Design the outer skin of one powered door leaf: the upper left of four on a delivery robot's cabinet. x is from the cabinet's centreline (left negative), z from the middle of the bay, depth forward from the door frame's face.

- A steel carrier moves the leaf forward and aside. Its front face is at depth 7, with 4.5 mm holes at x = −22 and −78, z = ±85; screws come from behind. It spans x = −7.5 to −88 and z = ±121.75, and the leaf must clear it.
- The right leaf starts at x = +1 and the lower leaf ends at z = −127. Keep 2 mm gaps.
- The cabinet's side is at x = −186 and its top at z = 132, with a 32 mm corner radius.
- The right leaf's face is 21 mm deep at the centreline and curves back at a 2,500 mm radius. Match it.
- A foam strip 3 mm thick on the frame, at x = −177 to −185, must be squeezed to 2 mm.

The drive pushes with up to 20 N. Expect luggage knocks and guests pulling at the edges, over 100,000 openings. 1,000 a year.

Guests and luggage will hit this leaf, so I choose PC-ABS, which is tougher than plain ABS, and mould it as a hollow tray with 2.5 mm walls.

It measures 185 × 257 mm. Its rim stands 2 mm off the frame, but the wall alone would squeeze only the outer 1.5 mm of the 8 mm wide foam strip, because it ends at x = −183.5. So a rib runs along the strip at x = −178, 1.2 mm at the tip and level with the rim, and both edges of the foam are squeezed by a third. The foam seals along these two lines; the 4.9 mm between them stands free. The face is 19 mm above the rim at the centreline and about 12 mm at the outer edge, on the 2,500 mm curve.

Only the outer and top edges have the 10 mm radius. The edges that meet other leaves stay crisp, so the gaps look even: 2 mm at the rim, and up to 2.7 mm at the face because of the draft.

Four 6.6 mm bosses start 5 mm above the rim, where the carrier's face lies. Their 2.8 mm cored holes take 3.5 mm thread-forming screws, so nothing shows outside. At the thinnest place about 2 mm of plastic remains over a hole. Three cross ribs, 1.2 mm at the tip, stiffen the face against a push. The walls have 1 degree of draft.

The model, in build123d:

```python
"""Upper left leaf, lying on its rim: z = 0 is the rim, 2 mm in front of the door frame's face, and y is the height from the middle of the bay."""

from functools import cache
from math import radians, tan
from build123d import *

THIN_WALL = 2.5
DRAFT = 1
PILOT_D = 3.3
SMALL_BOSS_D, SMALL_PILOT_D = 6.6, 2.8  # for 3.5 thread-forming screws
RIB_TIP = 1.2
ON_BASE = (Align.CENTER, Align.CENTER, Align.MIN)
CABINET_HALF = 186
DOOR_Z, SEAM_Z, DOOR_TOP, DOOR_GAP = 433, 705, 962, 2
LEAF_Y, LEAF_DEPTH, LEAF_CORNER, LEAF_EDGE_R, CROWN_R = -172, 19, 32, 10, 2500
BAY_Z = (568, 830)
CARRIER_Y, LEAF_BOSSES = -177, [(x, z) for x in (22, 78) for z in (-85, 85)]
SEAL_RIB_X, SEAL_RIB_L = 178, 196  # along the inner edge of the foam strip, which is 200 long with round corners


def lean(height, angle=DRAFT):
    return height * tan(radians(angle))


def level(z):
    return Plane.XY.offset(z)


def panel(plane, x0, x1, y0, y1, r=0):
    """A rectangle between these limits, with corners of radius r."""
    with BuildSketch(plane) as sketch:
        with Locations(((x0 + x1) / 2, (y0 + y1) / 2)):
            Rectangle(abs(x1 - x0), abs(y1 - y0))
        if r:
            fillet(sketch.vertices(), r)
    return sketch.sketch


def cones(plane, points, d, height, angle=0.6):
    """Drafted pillars, d across on the plane and growing along its normal."""
    with BuildPart() as pillars:
        with Locations(*[plane.location * Pos(*point) for point in points]):
            Cone(d / 2, d / 2 + lean(height, angle), height, align=ON_BASE)
    return pillars.part


def pilots(plane, points, depth, d=PILOT_D):
    """Cored holes for thread-forming screws."""
    add(cones(plane, points, d, depth, -0.6), mode=Mode.SUBTRACT)


def tapered(plane, x0, x1, y0, y1, r, height, angle=DRAFT):
    """A rounded block on the plane that grows by the angle along its normal (or shrinks, if negative)."""
    g = lean(abs(height), angle)
    with BuildPart() as block:
        loft([panel(plane, x0, x1, y0, y1, r), panel(plane.offset(height), x0 - g, x1 + g, y0 - g, y1 + g, r and r + g)], ruled=True)
    return block.part


def ribs(z, x0, x1, rows, height):
    return [tapered(level(z), x0, x1, y - RIB_TIP / 2, y + RIB_TIP / 2, 0, height, 0.6) for y in rows]


def pillow(outline, depth, taper, edge_r, inset, rounded=lambda edge: True, crown_r=CROWN_R):
    """A panel on z = 0, crowned across x, with its chosen outer edges rounded."""
    with BuildPart() as form:
        extrude(outline, depth + 1, taper=taper)
        with Locations(Location((0, 0, depth - crown_r), (90, 0, 0))):
            Cylinder(crown_r - inset, 2000, mode=Mode.INTERSECT)
        crown = max((face for face in form.faces() if face.geom_type != GeomType.PLANE), key=lambda face: face.area)
        fillet([edge for edge in crown.edges() if rounded(edge)], edge_r - inset)
    return form.part


LEAF_SPAN = [(DOOR_Z - BAY_Z[0], BAY_Z[0] - DOOR_Z), (SEAM_Z - BAY_Z[1], DOOR_TOP - BAY_Z[1])]


@cache
def leaf_form(bay, inset):
    low, high = LEAF_SPAN[bay]
    with BuildSketch() as outline:
        add(panel(Plane.XY, DOOR_GAP / 2 + inset, CABINET_HALF - inset, low + inset, high - inset))
        if bay:
            fillet(outline.vertices().sort_by_distance((CABINET_HALF, high))[0], LEAF_CORNER - inset)
    return pillow(outline.sketch, LEAF_DEPTH, DRAFT, LEAF_EDGE_R, inset, lambda edge: edge.center().X > 150 or bay and edge.center().Y > 100)


def leaf(bay):
    """A right leaf, lying on its rim."""
    seat = level(LEAF_Y - CARRIER_Y)
    with BuildPart() as inside:
        add(cones(seat, LEAF_BOSSES, SMALL_BOSS_D, LEAF_DEPTH))
        add(ribs(8, 0, CABINET_HALF, (-60, 0, 60), LEAF_DEPTH))
        add(tapered(Plane.XY, SEAL_RIB_X - RIB_TIP / 2, SEAL_RIB_X + RIB_TIP / 2, -SEAL_RIB_L / 2, SEAL_RIB_L / 2, 0, LEAF_DEPTH, 0.6))
        add(leaf_form(bay, 1), mode=Mode.INTERSECT)
    with BuildPart() as door:
        add(leaf_form(bay, 0))
        add(leaf_form(bay, THIN_WALL), mode=Mode.SUBTRACT)
        add(inside.part)
        pilots(seat, LEAF_BOSSES, 10.8, SMALL_PILOT_D)
    return door.part


with BuildPart() as door:
    add(leaf(1))
    mirror(about=Plane.YZ, mode=Mode.REPLACE)

result = door.part
```
